Two of these a year link a round resonator to the front castors of a rolling instrument, one on each side. Take the resonator's axis as origin, x outwards, y backwards, z = 0 on the resonator flange's top face.

- The flange has an M6 thread at (188.8, -109). Its collar, 400 mm in diameter, rises from z = 0 and has a weld bead of up to 4 mm round its foot.
- A fixed castor lies below z = 0, centred at (305, -109). Its plate is 135 mm along x by 100 mm, with two M8 bolt holes 38 mm either side of centre along x.
- A post of 50.8 mm square steel tube is welded on top, centred over the castor.
- A string pulls the resonator upwards, which puts 200 N on this piece at the M6 thread.
- The piece is seen and touched on stage, and won't be painted.

The castor's load goes straight up into the post, so the job that sizes this piece is holding the resonator down. A flat bar does it: 304 plate, 50 × 9.53 mm, laser-cut. The outline is symmetrical through its thickness, so one blank turned over serves the other side. Edges straight from the laser are too sharp for a piece that hands touch, so all of them are broken by 0.3 mm, in the tumbler or with a file, before the post is welded on. The program draws this round both faces and every hole; the four upright corners get the same, though they aren't drawn with it.

The 200 N bends the bar between the M6 screw and the post. The weakest section is at the inner castor hole, 78 mm from the screw, where 41 mm of width is left: 200 × 78 / (41 × 9.53² / 6) = 25 MPa. That is far below yield and keeps the resonator steady.

The inner end is cut to a 205 mm radius, which clears the collar by 5 mm and a 4 mm bead by 1 mm. The castor holes are 9 mm and lie 12.6 mm outside the post's faces, so an M8 head fits beside the tube. The outer end stops at 372 mm, flush with the castor's plate to within half a millimetre.

CAD program (OpenSCAD, mm):

```openscad
// Foot bar.

$fn = 96;

T_HEAVY = 9.53;
CLEAR_8 = 9;
EDGE_BREAK = 0.3;  // on all cut edges; the four upright corners get it too, but aren't drawn with it
CASTOR_X = 305;
CASTOR_BOLT = 38;
FRONT_BOLTS = [[-CASTOR_BOLT, 0], [CASTOR_BOLT, 0]];  // drilled in the castor's plate beside the post; its own four holes stay empty
HUB_D = 400;
BOLT_R = 218;
BEAD_ROOM = 5;
BAR_W = 50;
BAR_END = 372;
FRONT_Y = -BOLT_R * sin(30);
HUB_BOLT_X = BOLT_R * cos(30);
castor_bolts = [for (p = FRONT_BOLTS) [CASTOR_X + p[0], FRONT_Y + p[1]]];
eps = 0.01;

// flat bar from x = 0, with its top and bottom edges broken
module blank() {
    translate([0, FRONT_Y - BAR_W / 2, 0])
        hull() {
            translate([0, 0, EDGE_BREAK])
                cube([BAR_END, BAR_W, T_HEAVY - 2 * EDGE_BREAK]);
            translate([EDGE_BREAK, EDGE_BREAK, 0])
                cube([BAR_END - 2 * EDGE_BREAK, BAR_W - 2 * EDGE_BREAK, T_HEAVY]);
        }
}

// round cut through the bar, widened at both faces to break its edges
module round_cut(r) {
    rotate_extrude()
        polygon([
            [0, -eps],
            [r + EDGE_BREAK + eps, -eps],
            [r, EDGE_BREAK],
            [r, T_HEAVY - EDGE_BREAK],
            [r + EDGE_BREAK + eps, T_HEAVY + eps],
            [0, T_HEAVY + eps]
        ]);
}

module bar() {
    difference() {
        blank();
        round_cut(HUB_D / 2 + BEAD_ROOM, $fn = 720);
        translate([HUB_BOLT_X, FRONT_Y, 0])
            round_cut(7 / 2);
        for (p = castor_bolts)
            translate([p[0], p[1], 0])
                round_cut(CLEAR_8 / 2);
    }
}

bar();
```
